Three slot sensors on a machine's top plate tell where its carriage is, and this part interrupts their light. Take the middle of the nut block's top face as datum, with x along the travel: the block has M3 threads at y = 7 and 15 mm, the plate lies 65 mm below, and the sensors' slots are centred on y = 44 mm, 5 mm wide and open from 6.5 to 15.5 mm above the plate. Each limit sensor stands 7 mm beyond the datum's last position and must switch 1 mm after it is passed, at up to 200 mm/s; 20 a year.

From the block's top the flag must reach out sideways and then hang down, which one bend in thin sheet does. I laser-cut it from 1.21 mm stainless steel 304 and bend it to an inside radius of 1.5 mm.

The limits set the width. A sensor 7 mm away that switches after 1 mm of overrun needs an edge 6 mm from the centre, so the blade is 12 mm wide.

The blade hangs 57 mm below the foot and ends 8 mm above the plate. It dips 7.5 mm into the sensor's slot and stays 1.5 mm off the floor. In the 5 mm slot it has 1.9 mm of room on each side, enough for bending errors. The carriage accelerates along the blade's width, where it is stiffest. Two 3.4 mm holes take the M3 screws and keep the flag from turning.

CAD program (CadQuery, mm):

```python
"""X flag."""

import cadquery as cq

CLEARANCE = {2: 2.4, 2.5: 2.9, 3: 3.4, 4: 4.5, 5: 5.5, 6: 6.6}
FLAG_T = 1.21
FLAG_BEND_R = 1.5

TABLE_T = 9.53
POST_H = 340
PLATE_T = 10
PLATE_Z = TABLE_T + POST_H
PLATE_TOP = PLATE_Z + PLATE_T
AXIS_H = 42
X_NUT_RISE = 23
X_SCREW_Z = PLATE_TOP + AXIS_H
X_NUT_TOP = X_SCREW_Z + X_NUT_RISE
X_FLAG_HOLES = (7, 15)
X_FLAG_W, X_FLAG_Y, FLAG_GAP, FLAG_HEEL = 12, 44, 8, 4.5


def flag(width, heel, reach, drop, holes):
    """A bent vane: its foot lies on z = 0 from y = heel, and its blade hangs down at y = reach."""
    inner, outer = reach - FLAG_T / 2, reach + FLAG_T / 2
    return (
        cq.Workplane("YZ")
        .moveTo(heel, 0)
        .lineTo(inner - FLAG_BEND_R, 0)
        .tangentArcPoint((inner, -FLAG_BEND_R), relative=False)
        .lineTo(inner, -drop)
        .lineTo(outer, -drop)
        .lineTo(outer, -FLAG_BEND_R)
        .tangentArcPoint((inner - FLAG_BEND_R, FLAG_T), relative=False)
        .lineTo(heel, FLAG_T)
        .close()
        .extrude(width / 2, both=True)
        .copyWorkplane(cq.Workplane("XY", origin=(0, 0, FLAG_T)))
        .pushPoints(holes)
        .hole(CLEARANCE[3])
    )


X_FLAG = dict(
    width=X_FLAG_W,
    heel=X_FLAG_HOLES[0] - FLAG_HEEL,
    reach=X_FLAG_Y,
    drop=X_NUT_TOP - PLATE_TOP - FLAG_GAP,
    holes=[(0, y) for y in X_FLAG_HOLES],
)


result = flag(**X_FLAG)
```
